This pipe carries used cutting fluid inside the bed of a wire-cutting machine, from a drain elbow under the deck to a collector.

Take the centre of the elbow's tail end as datum. That tail is 19 mm outside and points straight down. The collector's tail, also 19 mm, lies level and points at the elbow's axis. Its end is 570.7 mm away horizontally and 88 mm lower. At each joint leave a 2 mm gap, which a 40 mm long hose sleeve of 19 mm bore bridges centrally.

The deck's ribs cross the route with their lower edges 45 mm below datum. Over the last 130 mm another pipe passes above, its underside 67.5 mm below datum.

Flow is by gravity, up to 10 L/min of water-based emulsion if the second drain line is blocked. It carries grit and bits of wire, so keep a 16 mm bore throughout. We need 200 a year.

One tail points down and the other lies level, so a single 90° bend lines up with both. The pipe drops 86 mm and then runs 568.7 mm level, measured to the corner of its centreline. The top of the run is 33.5 mm below the ribs and 11 mm below the other pipe.

It is bent from 19 x 1.5 mm mild steel tube, which fits the sleeves and leaves the 16 mm bore. Zinc plating protects the outside. It hardly reaches into so long and narrow a bore, where the steel relies on the rust inhibitor in the emulsion, so keep that at the strength its maker gives.

The bend has a 40 mm centreline radius. That leaves 86 - 40 = 46 mm straight on the short leg, and the sleeve covers 19 mm of it.

At 10 L/min the fluid moves at 0.83 m/s. With a friction factor of 0.03, the 638 mm of pipe costs 0.03 x 638 / 16 x 35 = 42 mm of head, about half the drop. The long run has no fall, so a little fluid stays in it after a stop.

The part in build123d (millimetres):

```python
"""Near drain pipe. Its origin is the centre of its upper end, 2 mm below the brief's datum; z points up."""

import math
from build123d import *

CUT = Mode.SUBTRACT
DOWN = (0, 0, -1)
FRONT = (-1, 0, 0)
REAR = (1, 0, 0)
FAR = (0, 1, 0)
DECK_Z = 425
SPOUT_D = 19
SPOUT_R = 40
DRAIN = (60, -350)
DRAIN_DROP = 170
TAIL_L = 45
TAIL_WALL = 1.5
DRAIN_BORE = SPOUT_D - 2 * TAIL_WALL
ELBOW_X = -555
ELBOW_Y = 380
PIPE_GAP = 2
PIPE_RUN_IN = 130


def span(size, middle=0):
    return middle - size / 2, middle + size / 2


def facing(point, way):
    """A place at the point with its z along the way."""
    return Plane(point, x_dir=FAR if abs(way[0]) == 1 else REAR, z_dir=way).location


DRAIN_ELBOWS = [Pos(ELBOW_X, y, DECK_Z) * Rot(0, 0, turn) for y, turn in zip(span(2 * ELBOW_Y), (-90, 90))]  # the near elbow, then the far one
ELBOW_TAILS = [facing((TAIL_L, 0, 32), REAR), facing((0, 0, -TAIL_L), DOWN)]
COLLECTOR_AT = Pos(*DRAIN, DECK_Z - DRAIN_DROP) * Rot(0, 0, math.degrees(math.atan2(DRAIN[1] + ELBOW_Y, DRAIN[0] - ELBOW_X)))  # its inlets face the near elbow
COLLECTOR_TAILS = [*(facing((-TAIL_L, 0, z), FRONT) for z in (37, 67)), facing((0, TAIL_L + 10, 0), FAR)]
PIPE_TAILS = [(elbow * ELBOW_TAILS[1] * Rot(0, 0, 180), COLLECTOR_AT * inlet) for elbow, inlet in zip(DRAIN_ELBOWS, COLLECTOR_TAILS)]
DRAIN_PIPES = [Pos((top * Pos(0, 0, PIPE_GAP)).position) for top, _ in PIPE_TAILS]


def drain_pipe_corners(k):
    """Down from the elbow and under the ribs to the collector; the far pipe crosses the bed, and runs in above the near one."""
    start, inlet = DRAIN_PIPES[k].position, PIPE_TAILS[k][1]
    level = [(inlet * Pos(0, 0, out)).position - start for out in ((PIPE_RUN_IN, PIPE_GAP) if k else (PIPE_GAP,))]
    return [Vector(), Vector(0, 0, level[0].Z), *level]


k = 0

with BuildPart() as pipe:
    with BuildLine() as path:
        FilletPolyline(*drain_pipe_corners(k), radius=SPOUT_R)
    with BuildSketch():
        Circle(SPOUT_D / 2)
        Circle(DRAIN_BORE / 2, mode=CUT)
    sweep(path=path.line)

result = pipe.part
```
